A guide robot must notice a stair before it reaches it. An infrared distance sensor behind the left front corner of its base looks at the floor ahead; design its mount.
- The cover there is 3 mm ABS, almost upright and slightly curved, with a 20 mm round window centred 315 mm above the floor.
- In plan the sensor looks straight out of the cover. Its line of sight passes the window's centre and points 30° below level.
- Sensor: body 12 × 22 mm, flange 36 × 8 mm with two 3.2 mm holes 30 mm apart, set level. It must see out without catching the mount.
- The window's cut edge will be in view and should be covered.
- The sensor must come off from inside with a screwdriver.
- It weighs 4 g, so stiffness matters only for the aim. Needed: 200 a year.

The aim is built into the part, so nobody adjusts it: a wedge whose front follows the cover's inner face and whose back is square to the line of sight. The back measures 40 × 24 mm, enough for the flange and its screws. It lies 16 mm behind the outer face along that line, which leaves the wedge about 5 mm thick at the top and 20 mm at the bottom.

A round spigot, 19.5 mm across, fills the 20 mm window flush with the outside. It covers the cut edge and centres the part for bonding. Being round, it doesn't stop the part from turning, which would swing the aim sideways: until the adhesive has cured, a fixture holds the part by its two screw holes, with their line level. The sight hole is 9 mm at the sensor and widens outward, so its wall stays out of the beam.

Two 2.3 mm holes, 7 mm deep, take 2.9 mm tapping screws directly. Sintered PA12 makes the skewed faces and the tapered hole in one go; a mould would need a slide for them. It is painted dark, as the spigot shows.

The part in build123d (millimetres):

```python
"""Left cliff holder."""

import functools
import math
from bisect import bisect
from itertools import accumulate
from build123d import *

BODY = (
    (10, -251.5, 255.2, 236, -50, 3.4, 4.4, 0, 0),
    (194, -247, 250.7, 231.5, -50, 3.4, 4.4, 0, 0),
    (214, -246.5, 250, 231, -50, 3.4, 4.4, 0, 0),
    (234, -246, 241.7, 230.5, -50, 3.4, 4.5, 0, 0),
    (254, -245.5, 241, 230, -50, 3.4, 4.5, 0, 0),
    (350, -243, 238.5, 227.5, -50, 3.4, 4.5, 0, 0),
    (376, -242.3, 236.5, 226.5, -53, 3.4, 4.6, 0.3, 1),
    (392, -241.8, 229, 225.5, -56, 3.4, 4.8, 0.6, 3),
    (440, -240.3, 179, 222, -65, 3.5, 4.8, 2, 8),
    (470, -239, 128, 219, -68, 3.7, 3.5, 3, 10),
    (515, -236, 80, 217, -68, 4.0, 2.8, 3, 8),
    (570, -227, 50, 215, -68, 4.4, 2.7, 3, 4),
    (640, -211, 40, 214, -68, 4.6, 2.8, 3, 3),
    (730, -188.5, 42, 213.5, -69, 4.3, 3.1, 3, 3),
    (775, -178, 45, 213, -78, 4.0, 3.4, 3, 3),
    (885, -151, 62, 213, -62, 3.6, 3.9, 3, 3),
    (970, -131, 83, 212, -50, 3.3, 4.2, 3, 3),
    (1050, -112, 110, 211, -38, 2.9, 4.4, 3, 3),
    (1090, -101, 128, 208, -33, 2.8, 4.4, 3, 3),
    (1120, -92, 144, 203, -26, 2.7, 4.4, 3, 3),
    (1165, -70, 174, 193, -10, 2.6, 4.4, 3, 3))
AROUND = 48  # points of a section
HIP_ZONE = (BODY, 222, 500, 32, 180)
WALL = 3  # formed ABS covers
BOND, FIT = 0.1, 0.25  # adhesive under a bonded block; play of a printed piece in its seat
CLIFF_Z, CLIFF_TURN, CLIFF_DOWN, CLIFF_WINDOW, CLIFF_DEEP = 315, 150, 30, 20, 16
SIDES = (-1, 1)
CLIFF_BOLTS = 30


@functools.cache
def stations(rows):
    """How far each row lies along the profile, and the slopes of its sizes there, which never overshoot."""
    steps = [math.hypot(b[0] - a[0], max(abs(v - u) for u, v in zip(a[2:4], b[2:4]))) for a, b in zip(rows, rows[1:])]
    rates = [[(v - u) / h for u, v in zip(a, b)] for a, b, h in zip(rows, rows[1:], steps)]
    slopes = [[2 * p * q / (p + q) if p * q > 0 else 0 for p, q in zip(a, b)] for a, b in zip(rates, rates[1:])]
    return [0, *accumulate(steps)], [rates[0], *slopes, rates[-1]]


@functools.cache
def row_at(rows, s):
    run, slopes = stations(rows)
    k = min(max(bisect(run, s) - 1, 0), len(rows) - 2)
    h = run[k + 1] - run[k]
    t = (s - run[k]) / h
    return [(1 + 2 * t) * (1 - t) ** 2 * a + t * (1 - t) ** 2 * h * p + t * t * (3 - 2 * t) * b + t * t * (t - 1) * h * q
            for a, b, p, q in zip(rows[k], rows[k + 1], slopes[k], slopes[k + 1])]


def crossing(rising, low, high):
    """Where a rising function passes zero."""
    for _ in range(40):
        middle = (low + high) / 2
        low, high = (middle, high) if rising(middle) < 0 else (low, middle)
    return low


def level(rows, z):
    return crossing(lambda s: row_at(rows, s)[0] - z, 0, stations(rows)[0][-1])


def on_skin(rows, s, turn):
    """A point of the skin; turn 0 is the back, 90 the right side, 180 the front."""
    z, front, back, half, widest, n_front, n_back, taper_front, taper_back = row_at(rows, s)
    c, d = math.cos(math.radians(turn)), math.sin(math.radians(turn))
    n, reach, taper = (n_back, back - widest, taper_back) if c > 0 else (n_front, widest - front, taper_front)
    r = (abs(c) ** n + abs(d) ** n) ** (-1 / n)
    return Vector(widest + reach * r * c, (half - math.tan(math.radians(taper)) * reach * r * abs(c)) * r * d, z)


@functools.cache
def skin_point(rows, s, turn):
    """A point of the skin and the way out there."""
    around = on_skin(rows, s, turn + 0.1) - on_skin(rows, s, turn - 0.1)
    upward = on_skin(rows, s + 1, turn) - on_skin(rows, s - 1, turn)
    return on_skin(rows, s, turn), around.cross(upward).normalized()


def ring(rows, s, depth, start=0, flat=True):
    """A section of the skin, moved inward by depth."""
    points = [p - n * depth for p, n in (skin_point(rows, s, start + 360 * k / AROUND) for k in range(AROUND))]
    if flat:
        z = sum(p.Z for p in points) / AROUND
        points = [Vector(p.X, p.Y, z) for p in points]
    return Wire([Edge.make_spline(points, periodic=True, parameters=list(range(AROUND + 1)))])


@functools.cache
def skin(zone, depth=0):
    """The solid inside a zone of the skin, or inside the surface that lies depth under it."""
    rows, low, high, steps, start = zone
    a, b = level(rows, low), level(rows, high)
    return Solid.make_loft([ring(rows, a + (b - a) * k / steps, depth, start, k in (0, steps)) for k in range(steps + 1)])


def seat(z, turn, rows=BODY):
    """The plane that touches the skin there: its x level, its y up the wall, its z outward."""
    point, way = skin_point(rows, level(rows, z), turn)
    return Plane(point, Vector(0, 0, 1).cross(way), way)


def pitched(wall, down):
    """The plane through a wall's origin that looks out so many degrees below level."""
    ahead, angle = wall.x_dir.cross(Vector(0, 0, 1)), math.radians(down)
    return Plane(wall.origin, wall.x_dir, ahead * math.cos(angle) - Vector(0, 0, math.sin(angle)))


CLIFF_WALLS = [seat(CLIFF_Z, side * CLIFF_TURN) for side in SIDES]
CLIFF_EYES = [pitched(wall, CLIFF_DOWN) for wall in CLIFF_WALLS]
ABOVE, BELOW = (Align.CENTER, Align.CENTER, Align.MIN), (Align.CENTER, Align.CENTER, Align.MAX)


def grid(du, dv, u=0, v=0):
    """The corners of a hole pattern du by dv about (u, v); a pair if one of them is 0."""
    return sorted({(u + a * du / 2, v + b * dv / 2) for a in SIDES for b in SIDES})


@functools.cache
def make_left_cliff_holder():
    """A wedge that aims the sensor at the floor ahead; its spigot sits in the shell's window."""
    wall, eye = CLIFF_WALLS[0], CLIFF_EYES[0].offset(-CLIFF_DEEP)
    with BuildPart() as holder:
        with BuildSketch(eye):
            RectangleRounded(CLIFF_BOLTS + 10, 24, 3)
        extrude(amount=2 * CLIFF_DEEP)
        add(skin(HIP_ZONE, WALL + BOND), mode=Mode.INTERSECT)
        with Locations(wall):
            Cylinder(CLIFF_WINDOW / 2 - FIT, WALL + 1.5, align=BELOW)
        with Locations(eye):
            Cone(4.5, 6, 2 * CLIFF_DEEP, align=ABOVE, mode=Mode.SUBTRACT)
            with Locations(*grid(CLIFF_BOLTS, 0)):
                Hole(1.15, 7)
    return holder.part


result = make_left_cliff_holder()
```
